Design the wall between an oven's hot chamber and the control bay on its left; 1,000 a year. Positions are depth/height in mm, from the cabinet's front at bench level.

Floor at height 21.5, roof at 459. The front frame's back is at depth 2, free of flanges from height 36 to 444. Near the wall, the door latch pulls this frame forward with 92 N.

Through the wall pass heater leads, probe cable and a capillary, in 20 mm grommets at 355/285, 372/240 and 350/105. A 10 mm pipe at 385/135 is fitted from behind.

The bay side carries a relay (M4, 195/306 and 195/354) and a terminal strip (M3, 258/345 and 298/345). Their screws go in from the bay. Looms climb at the rear, run forward under the roof and drop to a mid-height controller; their push-in mounts need 4.8 mm holes.

A rear plate takes a 3.5 mm tapping screw at 394/185, 8.5 mm into the bay.

This is a light wall with many holes, so 1 mm DC01 sheet, laser cut and bent, does it in one piece. Flanges of 16 mm turn into the bay at floor and roof for spot welds, and a small tab at the rear takes the plate's screw.

The flanged wall starts at depth 7, but its flat web runs on to depth 2 between heights 38 and 442. That 404 mm edge is welded to the front frame, so the latch's pull goes into the wall along its own plane, where thin sheet is stiff.

The pipe gets an open notch, 16 mm high, in the rear edge: it slides in from behind, which a closed hole would not allow. The relay and strip holes are sized for clinch nuts, 5.4 and 4.2 mm, because nobody can hold a loose nut on the chamber side. Nine 4.8 mm holes follow the looms.

The part in build123d (millimetres):

```python
"""Partition. Its origin is at bench level, below the front of the cabinet, on the wall's face to the control bay."""

from build123d import *

CAB_H = 440
CAB_D = 394
FOOT_H = 20
SHELL_T, FRAME_T, SHEET_T = 1, 2, 1.5
LIP, LIP_SCREW = 16, 9.5  # flanges at floor and roof, and the rear tab with its screw line
MID_Z, FLOOR_Z = FOOT_H + CAB_H / 2, FOOT_H + SHEET_T
POST_H = 404
PARTITION_X = -156  # its face to the control bay
GROMMET_D, GROMMETS = 20, [(355, 285), (372, 240), (350, 105)]  # y, z, for heater leads, probe cable and capillary
PILOT = 2.7
CLINCH = {3: (4.2, 6.3, 1.5), 4: (5.4, 7.9, 2), 6: (8.7, 11, 4)}  # hole, body and height of the clinch nuts
PORT = (0, -105)  # on the back wall
VALVE = (-230, MID_Z + PORT[1])
PIPE_D = 10
LOOP_Y = 385
RELAY = (195, 330)
RELAY_PITCH = 47.6
STRIP = (278, 345)
STRIP_PITCH = 10
TIE_HOLE, TIES = 4.8, [(290, 110), (325, 200), (325, 345), (240, 420), (140, 410), (115, 320), (280, 245), (170, 245), (150, 213)]
SIDES = (-1, 1)
RELAY_SCREWS = [(RELAY[0], RELAY[1] + s * RELAY_PITCH / 2) for s in SIDES]
STRIP_SCREWS = [(STRIP[0] + 2 * s * STRIP_PITCH, STRIP[1]) for s in SIDES]
TAB_X, TAB_Z = PARTITION_X + SHELL_T - LIP_SCREW, 185


def nearest(shapes, point):
    return min(shapes, key=lambda shape: (shape.center() - Vector(point)).length)


def folded(plane, points, t, width):
    """Bent sheet, centred on the plane: the metal lies left of the line through the points; inside radius t."""
    line = [Vector(p) for p in points]
    left = [(b - a).normalized().rotate(Axis.Z, 90) for a, b in zip(line, line[1:])]
    other = [p + (m + n) * (t / (1 + m.dot(n))) for p, m, n in zip(line, left[:1] + left, left + left[-1:])]
    with BuildPart() as sheet:
        with BuildSketch(plane) as section:
            Polygon(*line, *other[::-1], align=None)
            for p, q, m, n in zip(line[1:], other[1:], left, left[1:]):
                outside, inside = (p, q) if m.cross(n).Z > 0 else (q, p)
                fillet(nearest(section.vertices(), inside), t)
                fillet(nearest(section.vertices(), outside), 2 * t)
        extrude(amount=width / 2, both=True)
    return sheet.part


t, top, near, far = SHELL_T, FOOT_H + CAB_H - SHELL_T, 7, CAB_D - 5
with BuildPart() as wall:
    add(folded(Plane.XZ.offset(-(near + far) / 2), [(t - LIP, FLOOR_Z), (t, FLOOR_Z), (t, top), (t - LIP, top)], t, far - near))
    add(folded(Plane.XY.offset(TAB_Z), [(t, far - 5), (t, CAB_D), (t - LIP, CAB_D)], t, 30))  # tab for the port plate
    with Locations((t / 2, (FRAME_T + near) / 2, MID_Z)):
        Box(t, near - FRAME_T, POST_H)  # welded to the front frame, it takes the latch's pull
    with Locations((TAB_X - PARTITION_X, CAB_D, TAB_Z)):
        Cylinder(PILOT / 2, 3 * t, rotation=(90, 0, 0), mode=Mode.SUBTRACT)
    with BuildSketch(Plane.YZ):
        for d, places in ((GROMMET_D, GROMMETS), (TIE_HOLE, TIES), (CLINCH[4][0], RELAY_SCREWS), (CLINCH[3][0], STRIP_SCREWS)):
            with Locations(*places):
                Circle(d / 2)
        with Locations((far, VALVE[1])):
            SlotCenterToCenter(2 * (far - LOOP_Y), PIPE_D + 6)  # notch for the chamber pipe
    extrude(amount=t, mode=Mode.SUBTRACT)

result = wall.part
```
